Between two presses, a small table stands on an upright steel post, 50 mm across; this part holds the post out from a shelf on one press. With the post's axis as datum, the shelf begins 162 mm away and has four M10 threads, at 304 and 372 mm and 30 mm to each side of the centre line. A setter must be able to slide the post to any height and fix it again with one key. The table and post weigh about 13 kg. Up to 200 N may act on the table as far as 323 mm beyond the post, on the side away from the shelf, with press shock on top. The line needs 120 a year.

Stiffness matters more than strength: the farthest load bends the 78 × 36 mm neck at only about 5 MPa. S235 plate is stiff, cheap to machine and can be painted.

The arm is milled from one plate, so clamp and arm need no weld that could pull the bore out of square. It is 36 mm thick, but 50 mm round the post, to grip a full diameter of its length. It widens from 78 to 110 mm toward the shelf, where four 11 mm holes match the threads. Two further holes lie at 234 mm.

A 3 mm slit opens the bore at the nose. Two M8 screws, 12 and 38 mm below the top, draw it shut. At 10 kN each and a friction of 0.1 they hold about 4 kN, far above the weight and load. The slit is cut last, after boring.

The model, in build123d:

```python
"""Table arm. About the post, with its top at z = 0; two screws draw the slit shut."""

from build123d import *

SIDES = (-1, 1)
UP = (0, 0, 1)
DOWN = (0, 0, -1)
FORE = (0, -1, 0)
AFT = (0, 1, 0)
ON = (Align.CENTER, Align.CENTER, Align.MIN)
UNDER = (Align.CENTER, Align.CENTER, Align.MAX)


def grid(dx, dy, x=0, y=0):
    return [(x + i * dx / 2, y + k * dy / 2) for i in SIDES for k in SIDES]


PITCH = {3: 0.5, 4: 0.7, 5: 0.8, 6: 1, 8: 1.25, 10: 1.5, 12: 1.75, 30: 2}
CLEAR = {3: 3.4, 4: 4.5, 5: 5.5, 6: 6.6, 8: 9, 10: 11, 12: 13.5}
COUNTERBORE = {3: 6.5, 4: 8, 5: 10, 6: 11, 8: 14, 10: 18, 12: 20}
LEAD = 0.5
POST_D = 50
TABLE_ARM_T = 36
CLAMP_T = 50
CLAMP_W = 78
CLAMP_NOSE = 47
TABLE_ARM_W = 110
TABLE_ARM_L = 415
ARM_FLARE = (76, 104)
CLAMP_SLIT, CLAMP_SCREW_X, CLAMP_SCREW_DOWN, CLAMP_THREAD = 3, -36, (12, 38), 15
TABLE_ARM_BOLTS, TABLE_ARM_SPARE = grid(68, 60, 338), grid(0, 60, 234)[:2]


def front(x, y, z, turn=0):
    """A piece whose z points at the operator and whose y points up."""
    return Location(Plane((x, y, z), x_dir=(1, 0, 0), z_dir=FORE)) * Rot(0, 0, turn)


def rear(x, y, z, turn=0):
    """A piece whose z points to the back and whose y points up."""
    return Location(Plane((x, y, z), x_dir=(-1, 0, 0), z_dir=AFT)) * Rot(0, 0, turn)


def facing(way, points):
    return [Location(Plane(point, z_dir=way)) for point in points]


def above(z, spots):
    return facing(UP, [(x, y, z) for x, y in spots])


def fore(y, spots):
    return [front(x, y, z) for x, z in spots]


def aft(y, spots):
    return [rear(x, y, z) for x, z in spots]


def drill(places, d, depth):
    with Locations(places):
        Cylinder(d / 2, depth, align=UNDER, mode=Mode.SUBTRACT)


def seat(places, d, depth, lead=LEAD):
    """A bore with a lead-in chamfer."""
    drill(places, d, depth)
    with Locations(places):
        Cone(d / 2, d / 2 + lead, lead, align=UNDER, mode=Mode.SUBTRACT)


def clear(places, m, depth, sunk=0):
    """Clearance holes for screws of size m, counterbored if sunk."""
    drill(places, CLEAR[m], depth)
    if sunk:
        drill(places, COUNTERBORE[m], sunk)


def tap(places, m, depth, blind=True, pitch=None):
    """Tapped holes; a blind one is drilled three pitches deeper than its thread."""
    drill(places, m, depth)
    if blind:
        pitch = pitch or PITCH[m]
        drill(places, round(m - pitch + 0.001, 1), depth + 3 * pitch)


def block(size, at=(0, 0, 0), r=0, mode=Mode.ADD):
    """A box that stands on at, with upright edges rounded by r."""
    box = Box(*size, align=ON, mode=Mode.PRIVATE)
    add(Pos(at) * (box.fillet(r, box.edges().filter_by(Axis.Z)) if r else box), mode=mode)


def outline(corners, r=0):
    """A flat face through the corners (x, y) or (x, y, radius)."""
    with BuildSketch() as shape:
        area = sum(a[0] * b[1] - a[1] * b[0] for a, b in zip(corners, corners[1:] + corners[:1]))
        Polygon(*[corner[:2] for corner in (corners if area > 0 else corners[::-1])], align=None)
        for x, y, *own in corners:
            if radius := own[0] if own else r:
                fillet(shape.vertices().sort_by_distance((x, y, 0))[0], radius)
    return shape.sketch


def table_arm_plans():
    """The outlines of the arm and of its clamp."""
    narrow, wide, nose = CLAMP_W / 2, TABLE_ARM_W / 2, [(-CLAMP_NOSE, CLAMP_W / 2, 3)]
    halves = nose + [(ARM_FLARE[0], narrow, 20), (ARM_FLARE[1], wide, 10), (TABLE_ARM_L, wide, 3)], nose + [(narrow, narrow, narrow - 1)]
    return [outline(half + [(x, -y, r) for x, y, r in reversed(half)]) for half in halves]


narrow = CLAMP_W / 2
with BuildPart() as arm:
    for plan, thickness in zip(table_arm_plans(), (TABLE_ARM_T, CLAMP_T)):
        extrude(plan, thickness, dir=DOWN)
    seat(above(0, [(0, 0)]), POST_D, CLAMP_T, 1)
    block((CLAMP_NOSE, CLAMP_SLIT, CLAMP_T), (-CLAMP_NOSE / 2, 0, -CLAMP_T), mode=Mode.SUBTRACT)
    screws = [(CLAMP_SCREW_X, -down) for down in CLAMP_SCREW_DOWN]
    clear(aft(narrow, screws), 8, narrow, sunk=9)
    clear(fore(-narrow, screws), 8, narrow - CLAMP_SLIT / 2 - CLAMP_THREAD)
    tap(fore(-CLAMP_SLIT / 2 - CLAMP_THREAD, screws), 8, CLAMP_THREAD, blind=False)
    clear(above(0, TABLE_ARM_BOLTS + TABLE_ARM_SPARE), 10, TABLE_ARM_T)

result = arm.part
```
